- Toothed arm that pushes one side of a window linkage outwards.
- Datum: pivot axis at (0, 0), hub underside at z 0, y pointing outdoors.
- Pivot: rivet shoulder of 9.85 mm.
- Driven by a sun gear 28 mm away: 9 teeth, module 2, 25°, shift +0.25, from z −0.4 to 3.6. The arm turns 93° relative to the line of centres, and must stop the gears at both ends.
- Elbow at (133.3, 32): a rivet with a 4.5 mm tail and its head below. The link there has its top face at z −2, under a 0.5 mm shim. Nearer the pivot, the same link crosses with its top at z −0.5.
- When shut, the arm is turned 4° towards the frame, whose outer face is then at y 4.9 beyond x 75.
- Worst loads: 2.6 kN at the teeth, 1.1 kN at the elbow.
- Wet outdoors; 100,000 a year.

Gear and arm are one 3 mm blank, which saves a separate gear and the joint between them. The steel is 16MnCr5, so the hub can be case-hardened for 2.6 kN on its teeth while the strip stays tough. The arm is painted.

Only six tooth gaps are cut. The plain rim beyond the first and last jams the sun gear and so ends the travel. Each gap has a rounded root, which suits punching and spares the thin teeth a sharp notch.

The pivot hole is reamed to 10 mm. From the hub the arm rises outdoors and then runs along the frame. Its neck is about 17 mm wide; at full load it sees up to roughly 270 MPa, when the window is wide open and the link pulls almost square to the arm. The quenched core yields at about 600 MPa, so the neck holds.

Between 97.5 and 104.4 mm from the pivot the strip steps down by 1.5 mm, with 16° bends. That puts the elbow on its shim, while the inner part clears the crossing link by 0.5 mm. The elbow hole is countersunk on top.

CAD program (OpenSCAD, mm):

```openscad
/* Planet arm. */

$fn = 96;

MODULE = 2;
PRESSURE = 25;
PLANET_TEETH = 19;
SHIFT = 0.25;
BACKLASH = 0.08;
FIRST_GAP = -10;
GAPS = 6;  // the plain rim before and after the gaps ends the travel
PUNCHED_ROOT = [1.1, 0.5];  // depth and radius in modules; the planet's thin teeth stand on a full round
ARM_T = 3;
PLANET = [[-13.5, -22, 0], [-15.5, 4.5, 14], [8, 26.5, 40], [29, 38.7, 30], [101, 36, 60], [124, 39, 5],
          [130, 43.2, 6], [140, 41, 7], [139.7, 24.7, 8], [32, 21.7, 26], [11, 6, 2.3], [22, 5.5, 0], [22, -22, 0]];  // hub
PLANET_ELBOW = [133.3, 32];
STEP = 1.5;
ARM_STEP = [97.5, 16, 4.5];  // where it starts, bend angle, inner radius
PIVOT = [10, 7, 9];
ELBOW = [6, 4.5, 6];

DEGREES = 180 / PI;  // in a radian
SEGMENTS = 16;  // in each drawn arc or flank
eps = 0.01;

function unit(v) = v / norm(v);

// The points that round corner p between its neighbours a and b.
function rounded(a, p, b, radius) =
    let (
        u = unit(a - p),
        v = unit(b - p),
        half = acos(u * v) / 2,
        centre = p + unit(u + v) * radius / sin(half),
        start = p + u * radius / tan(half) - centre,
        first = atan2(start.y, start.x),
        sweep = -sign(cross(u, v)) * (180 - 2 * half)
    )
    [for (i = [0:SEGMENTS])
        let (t = first + sweep * i / SEGMENTS)
        centre + radius * [cos(t), sin(t)]];

module outline(corners) {
    n = len(corners);
    points = [for (c = corners) [c.x, c.y]];
    polygon([
        for (i = [0:n - 1])
            each corners[i][2] > 0
                ? rounded(points[(i + n - 1) % n], points[i], points[(i + 1) % n], corners[i][2])
                : [points[i]]
    ]);
}

// One involute gap, on the x axis.
module tooth_gap(teeth, size, pressure, shift, foot) {
    pitch = size * teeth / 2;
    base = pitch * cos(pressure);
    root = pitch + (shift - foot[0]) * size;
    out = pitch + (shift + 1.2) * size;
    radius = foot[1] * size;

    function roll(r) = acos(min(base / r, 1));
    function angle(r) =
        (90 - 2 * shift * tan(pressure) * DEGREES) / teeth
        + (BACKLASH / 2 / pitch + tan(roll(r)) - tan(pressure)) * DEGREES
        - roll(r) + pressure;
    function flank(r) = r * [cos(angle(r)), sin(angle(r))];
    function heading(r) = angle(r) + roll(r);  // direction of the flank

    bottom = flank(root).x;

    // where the root's round touches the flank, as a distance from the gear's centre
    function find_touch(low, high, n = 40) =
        let (r = (low + high) / 2)
        n == 0 ? r
        : flank(r).x + radius * sin(heading(r)) < bottom + radius
            ? find_touch(r, high, n - 1)
            : find_touch(low, r, n - 1);

    touch = find_touch(root, out);
    centre = [bottom + radius, flank(touch).y - radius * cos(heading(touch))];

    half = concat(
        [for (i = [0:SEGMENTS])
            let (t = 180 + (heading(touch) - 90) * i / SEGMENTS)
            centre + radius * [cos(t), sin(t)]],
        [for (i = [1:SEGMENTS]) flank(touch + (out - touch) * i / SEGMENTS)]
    );
    polygon(concat(
        half,
        [[out + size, 0]],
        [for (i = [len(half) - 1:-1:0]) [half[i].x, -half[i].y]]
    ));
}

// The step's whole length in plan.
function step_length(thickness, step) =
    let (
        a = step[1],
        both = 2 * step[2] + thickness,
        straight = (STEP - both * (1 - cos(a))) / sin(a)
    )
    both * sin(a) + straight * cos(a);

function bend(centre, r, from, to) =
    [for (i = [0:SEGMENTS])
        let (turn = from + (to - from) * i / SEGMENTS)
        centre + r * [sin(turn), cos(turn)]];

// A wide strip along x that drops by STEP.
module stepped_strip(thickness, step) {
    start = step[0];
    a = step[1];
    radius = step[2];
    outer = radius + thickness;
    end = start + step_length(thickness, step);
    down = [start, -radius];  // centres of the two bends
    up = [end, outer - STEP];

    rotate([90, 0, 0])
        linear_extrude(120, center = true)
            polygon(concat(
                [[-50, 0]],
                bend(down, radius, 0, a),
                bend(up, -outer, a, 0),
                [[end + 150, -STEP], [end + 150, thickness - STEP]],
                bend(up, -radius, 0, a),
                bend(down, outer, a, 0),
                [[-50, thickness]]
            ));
}

// What rounds the corner between the rim and the hub's straight upper edge.
module rim_corner(tip, radius) {
    edge = PLANET[11] - PLANET[10];
    slope = atan2(edge.y, edge.x);
    height = PLANET[10].y * cos(slope) - PLANET[10].x * sin(slope);
    y = height - radius;
    centre = [sqrt(pow(tip - radius, 2) - y * y), y];

    rotate(slope)
        translate(centre)
            difference() {
                polygon(2 * radius * [[0, 0], [0, 1], [1, 1], unit(centre)]);
                circle(radius);
            }
}

// The arm's plan as a tall block.
module planet_plan() {
    tip = MODULE * (PLANET_TEETH / 2 + 1 - SHIFT);
    pitch = 360 / PLANET_TEETH;

    linear_extrude(20, center = true)
        difference() {
            outline(PLANET);

            // beyond the tips
            difference() {
                translate([0, -10])
                    square([3 * tip, 34], center = true);
                circle(tip, $fn = 360);
            }
            rim_corner(tip, 1);

            for (k = [0:GAPS - 1])
                rotate(FIRST_GAP - k * pitch)
                    tooth_gap(PLANET_TEETH, MODULE, PRESSURE, shift = -SHIFT, foot = PUNCHED_ROOT);
        }
}

// A countersunk hole down from z = 0.
module countersunk_hole(diameter, sink) {
    translate([0, 0, -10])
        cylinder(h = 10 + eps, d = diameter);
    translate([0, 0, -sink / 2])
        cylinder(h = sink / 2 + eps, r1 = 0, r2 = sink / 2 + eps);
}

difference() {
    intersection() {
        stepped_strip(ARM_T, ARM_STEP);
        planet_plan();
    }
    translate([0, 0, -eps])
        cylinder(h = ARM_T + 2 * eps, d = PIVOT[0]);
    translate([PLANET_ELBOW.x, PLANET_ELBOW.y, ARM_T - STEP])
        countersunk_hole(ELBOW[1], ELBOW[2]);
}
```
